- Job: suggests the pipework and a louvred casing under the left running board of a model locomotive.
- Datum: the board's underside; x = 0 at the front slot, running rearwards.
- Board: 1.5 mm thick. Slots of 1.42 x 1.5 mm at x = 0, 9.6 and 60.7, in a line 3 mm inside its outer edge.
- Keep clear of a cylinder ahead of x = -3. Its top is 5.75 mm below the datum, 3.5 mm outside the line of slots; it curves down to 6.4 mm below the datum at 0.75 mm outside that line, under the part's outer face. Its support wall is at x = -13.5.
- Moving rods rise to 9.4 mm below the datum, between x = -3 and 19.
- The cab floor begins at x = 67.7.
- Load: its own weight, and fingers.
- Seen from outside only; no glue, dry rooms.
- 50,000 a year.

Seen only from the side, pipe and casing can be one flat silhouette. It is laser-cut from 1.5 mm plywood, with the detail engraved 0.3 mm deep on the outer face.

Three hangers, 2.4 mm wide, end in 1.5 mm tabs that are pressed up into the board. The pipe is 2.2 mm high. It starts high, because a small foot at its front end has to pass over the cylinder, with about 0.4 mm to spare. Behind the second hanger it steps down to the casing, and its lower edge stays about 2 mm above the moving rods.

The casing is 30.2 x 8.2 mm, with sixteen slanted louvre lines and a 1.8 mm hole. A lower strip carries on to the third hanger and stops at x = 64.8, short of the cab floor.

The model, in FreeCAD:

```python
"""Left lower pipe, drawn with its outer face up and y as height.

The brief's datum lies at x = -30.2 (front slot), y = 36.25 (the board's underside).
"""

import math
import FreeCAD as App
import Part
from FreeCAD import Vector

T = 1.5  # set to each batch's measured thickness
H = T / 2
SCORE = 0.3  # width and depth of an engraved line
LEAD = 0.25  # chamfer on a tab's tip
PEG = 1.5
BOARD_Z = 37
LOWER_PIPE_TABS = (-30.2, -20.6, 30.5)


def block(u0, u1, v0, v1):
    return Part.makeBox(u1 - u0, v1 - v0, T, Vector(u0, v0, 0))


def prism(points):
    corners = [Vector(u, v, 0) for u, v in points]
    return Part.Face(Part.makePolygon(corners + corners[:1])).extrude(Vector(0, 0, T))


def round_corners(solid, radius, places):
    """Fillet the upright edges that stand at the places."""
    edges = [
        e for e in solid.Edges
        if any(all(math.hypot(p.X - u, p.Y - v) < 1e-5 for p in e.Vertexes) for u, v in places)
    ]
    return solid.makeFillet(radius, edges)


def outline(*corners):
    """A polygon; a third number rounds that corner."""
    plate = prism([c[:2] for c in corners])
    for u, v, r in (c for c in corners if len(c) == 3):
        plate = round_corners(plate, r, [(u, v)])
    return plate


def tab(x, y, width):
    """A chamfered tab that points up through the plate whose middle plane lies at y."""
    w = width / 2
    peg = prism([(-w, -H - LEAD), (w, -H - LEAD), (w, H - LEAD), (w - LEAD, H), (LEAD - w, H), (-w, H - LEAD)])
    return peg.translated(Vector(x, y, 0))


def score_lines(length, angle, places):
    """Cutters for straight engraved lines centred on the places."""
    a, r = length / 2, SCORE / 2
    sides = [
        Part.LineSegment(Vector(-a, -r, 0), Vector(a, -r, 0)),
        Part.Arc(Vector(a, -r, 0), Vector(a + r, 0, 0), Vector(a, r, 0)),
        Part.LineSegment(Vector(a, r, 0), Vector(-a, r, 0)),
        Part.Arc(Vector(-a, r, 0), Vector(-a - r, 0, 0), Vector(-a, -r, 0)),
    ]
    slot = Part.Face(Part.Wire([s.toShape() for s in sides])).extrude(Vector(0, 0, SCORE))
    slot.rotate(Vector(0, 0, 0), Vector(0, 0, 1), angle)
    return [slot.translated(Vector(u, v, T - SCORE)) for u, v in places]


board, (x0, x1), (z0, z1) = BOARD_Z - H, (-7.8, 22.4), (27.5, 35.7)
xm, zm = (x0 + x1) / 2, (z0 + z1) / 2

piece = outline(
    (-37, 32.2), (-19.3, 32.2, 1), (-14, 28.8, 2), (x0, 28.8),
    (x0, 31), (-13.4, 31, 1), (-18.6, 34.4, 2), (-37, 34.4),
)
piece = piece.fuse(Part.makeCylinder(4.8 / 2, T, Vector(-36.8, 33.3, 0)))
piece = piece.fuse(block(-37.6, -36, 30.2, 33))
piece = piece.fuse(round_corners(block(x0, x1, z0, z1), 1, [(x0, z0), (x0, z1), (x1, z1)]))
piece = piece.fuse(block(x1 - 1, 34.6, z0, 33.5))
for x in LOWER_PIPE_TABS:
    piece = piece.fuse(block(x - 1.2, x + 1.2, 31.2, board))
    piece = piece.fuse(tab(x, BOARD_Z, PEG))
piece = piece.removeSplitter()
piece = piece.cut(Part.makeCylinder(1.8 / 2, T, Vector(xm, zm, 0)))

# louvres
width, height = x1 - x0 - 1.6, z1 - z0 - 1.6
u, v = (width + SCORE) / 2, (height + SCORE) / 2
frame = Part.makeBox(2 * u, 2 * v, SCORE, Vector(xm - u, zm - v, T - SCORE))
frame = round_corners(frame, SCORE / 2, [(xm + i * u, zm + j * v) for i in (-1, 1) for j in (-1, 1)])
u, v = (width - SCORE) / 2, (height - SCORE) / 2
frame = frame.cut(Part.makeBox(2 * u, 2 * v, SCORE, Vector(xm - u, zm - v, T - SCORE)))
du, dv = 3.1 * math.cos(math.radians(60)), 3.1 * math.sin(math.radians(60))
slats = score_lines(6.2, 60, [(x0 + 1.5 + 1.6 * k + du, z0 + 1.4 + dv) for k in range(16)])
piece = piece.cut(frame).cut(slats)

piece = piece.cut(score_lines(34 - (x1 + 0.5), 0, [((x1 + 0.5 + 34) / 2, 29.3)]))
straps = [(x + s * 0.5, (31.7 + 35) / 2) for x in LOWER_PIPE_TABS[:2] for s in (-1, 1)]
piece = piece.cut(score_lines(35 - 31.7, 90, straps))
centre = Vector(-36.8, 33.3, T - SCORE)
ring = Part.makeCylinder(1.2 + SCORE / 2, SCORE, centre).cut(Part.makeCylinder(1.2 - SCORE / 2, SCORE, centre))
piece = piece.cut(ring)

result = piece.removeSplitter()
Part.show(result)
```
